We need one cap that serves both ends of a 60 mm pivot pin carrying a counterbalance cylinder.

Outer end: the cap is drawn by an M16 screw in the pin's end against a sleeve 69 mm outside and 60 mm inside. The pin stops 0.5 mm short of the sleeve's face. Beside the sleeve, 2 mm behind the same plane, the cylinder's head has an open bearing seat 90 mm across, which should be shielded from falling dirt.

Inner end: the cap bears on a cast boss 140 mm across with a 49 mm hole, and a long M16 screw through that hole keeps the pin, which is pressed in 0.06 mm tight, in the boss. Both screws are of class 12.9.

The cylinder's pull acts across the pin, so the caps see only screw tension and small side forces. 800 a year.

One turned disc of C45 does both jobs, so the shop makes a single part and nobody can mix them up.

The disc is 124 mm across. At the outer end that covers the 90 mm bearing opening with 17 mm to spare all round. At the inner end it stays within the 140 mm boss and bridges its 49 mm hole. The rim is 8 mm thick. In the middle, where the screw's pull bends the cap most, a raised land 40 mm across makes it 12 mm. That isn't enough for a 12.9 screw at its full torque of about 350 N m: its pull of 139 kN would dish the cap over the sleeve's 60 mm bore, where C45 with a yield point of 275 MPa gives way at about 100 kN. Both screws are therefore tightened to 120 N m only, as the model states beside the cap's sizes. That gives about 47 kN, which is ample against small side forces.

The back is flat, so it bears on the sleeve and not on the pin, which ends 0.5 mm lower. The screw can then clamp the stack on the pin. A plain 17.5 mm hole passes the M16 screw. Black paint protects it.

CAD program (CadQuery, mm):

```python
"""Pivot cap."""

import cadquery as cq

CLEAR = {3: 3.4, 5: 5.5, 6: 6.6, 8: 9, 10: 11, 12: 13.5, 16: 17.5, 20: 22, 24: 26}
TURNED_EDGE = 0.6
# outside and inside: steps of (diameter, up to z), from z = 0
PIVOT_CAP = ([(124, 8), (40, 12)], [(CLEAR[16], 12)])  # tighten its M16 screw to 120 N m only, at either end: the full torque of class 12.9 would dish the cap

outside, inside = PIVOT_CAP
(flange_d, flange_top), (boss_d, length) = outside
bore_d = inside[0][0]

result = (
    cq.Workplane("XY")
    .circle(flange_d / 2)
    .extrude(flange_top)
    .edges("%CIRCLE")
    .chamfer(TURNED_EDGE)
    .faces(">Z")
    .workplane()
    .circle(boss_d / 2)
    .extrude(length - flange_top)
    .faces(">Z")
    .workplane()
    .hole(bore_d)
    .faces(">Z")
    .edges()
    .chamfer(TURNED_EDGE)
    .faces("<Z")
    .edges(cq.selectors.RadiusNthSelector(0))
    .chamfer(TURNED_EDGE)
)
```
